- Closes the round hand of a desk figure from behind and keeps its magnet in place for life.
- All sizes are from the hand's centre, which lies on the joint plane.
- Palm half: 24.2 mm across at the joint, 2 mm thick there, with a rebate 1.3 mm deep and 1.05 mm wide in its inner edge. The two are never taken apart.
- Magnet: a 12 mm disc glued into the palm half, its rear face 3.5 mm in front of the joint plane.
- Arm: comes in from below through a flat 10.8 mm from the centre. It has a 6.6 mm neck, 2.1 mm long, and an 8.2 mm head that ends 7.4 mm from the centre. It is laid into the palm half first.
- Someone may push or pull the hand with 10 N.
- Production: 60,000 a year, for indoor use.

This half goes on last, over a magnet and an arm that are already in place, so all its features face the joint and it moulds without slides. It is ABS, which solvent cement welds to the palm half.

The shell is half a ball with 2 mm walls and a flat for the arm's cuff. A lip 1.2 mm high enters the palm's rebate, centres the two halves and adds area for the cement. A half hole of 6.7 mm closes round the arm's neck and traps the head behind it. Above the joint, the gap in the lip runs straight up, 6.7 mm wide. If it followed the hole's round, it would narrow to 6.3 mm at the lip's top: the 6.6 mm neck couldn't pass, and the mould would have an undercut of 0.2 mm on each side.

From the middle of the shell a post, 5 mm across, rises to 3.3 mm in front of the joint. That leaves 0.2 mm behind the magnet: the post never holds the joint open, yet the magnet can't leave its seat if the glue lets go. The post is cored with a 2.6 mm hole, so that it leaves no sink mark on the back of the hand.

The part in FreeCAD (millimetres):

```python
"""Hand back. The origin is the hand's centre; z points forwards, to the palm half, and the arm comes in from +y."""

import FreeCAD as App
import Part
from FreeCAD import Vector
from math import radians, sqrt, tan

WALL = 1.8
ARM_WALL = 2  # both halves of the hand
PLAY = 0.2  # between the post and the magnet
LIP_HIGH, LIP_PLAY = 1.2, 0.1  # step joint between two shells
BOSS_D = 5
CUFF_D = 11
HAND_R = 12.1
PALM_Z = 8.5
PALM_WALL = 1
WRIST_Y = sqrt(HAND_R ** 2 - (CUFF_D / 2) ** 2)
MAGNET_THICK = 4


def lean(depth, angle):
    return abs(depth) * tan(radians(angle))


def pin(d, root, tip, draft=0.6):
    """A drafted boss or cored hole along z, d across at its tip."""
    return Part.makeCone(d / 2 + lean(tip - root, draft), d / 2, abs(tip - root),
                         Vector(0, 0, root), Vector(0, 0, tip - root))


def flatten(shape, inset):
    """Cuts the flat at the wrist."""
    return shape.cut(Part.makeBox(2 * HAND_R, HAND_R, 2 * HAND_R,
                                  Vector(-HAND_R, WRIST_Y - inset, -HAND_R)))


def hand_skin(inset=0.0):
    """The back half of the hand, below z = 0."""
    return flatten(Part.makeSphere(HAND_R - inset, Vector(0, 0, 0), Vector(0, 0, 1), -90, 0), inset)


def seam(inset):
    """The hand's outline at z = 0, as high as the lip."""
    return flatten(Part.makeCylinder(HAND_R - inset, LIP_HIGH), inset)


def step_joint(wall):
    """The lip along the seam."""
    return seam(wall / 2 + LIP_PLAY / 2).cut(seam(wall))


def wrist_hole():
    return Part.makeCylinder(6.7 / 2, HAND_R - WRIST_Y + ARM_WALL + 1,
                             Vector(0, HAND_R, 0), Vector(0, -1, 0))


MAGNET_Z = PALM_Z - PALM_WALL - MAGNET_THICK

part = hand_skin().cut(hand_skin(ARM_WALL)).cut(wrist_hole())
# the lip's gap runs straight up, so that it passes the arm's neck
lip = step_joint(ARM_WALL).cut(Part.makeBox(6.7, HAND_R, 4, Vector(-6.7 / 2, 0, -1)))
part = part.fuse(lip).removeSplitter()
part = part.fuse(pin(BOSS_D, WALL / 2 - HAND_R, MAGNET_Z - PLAY))  # backs the magnet
part = part.cut(pin(2.6, MAGNET_Z, ARM_WALL - HAND_R + 0.2))

result = part.removeSplitter()
Part.show(result)
```
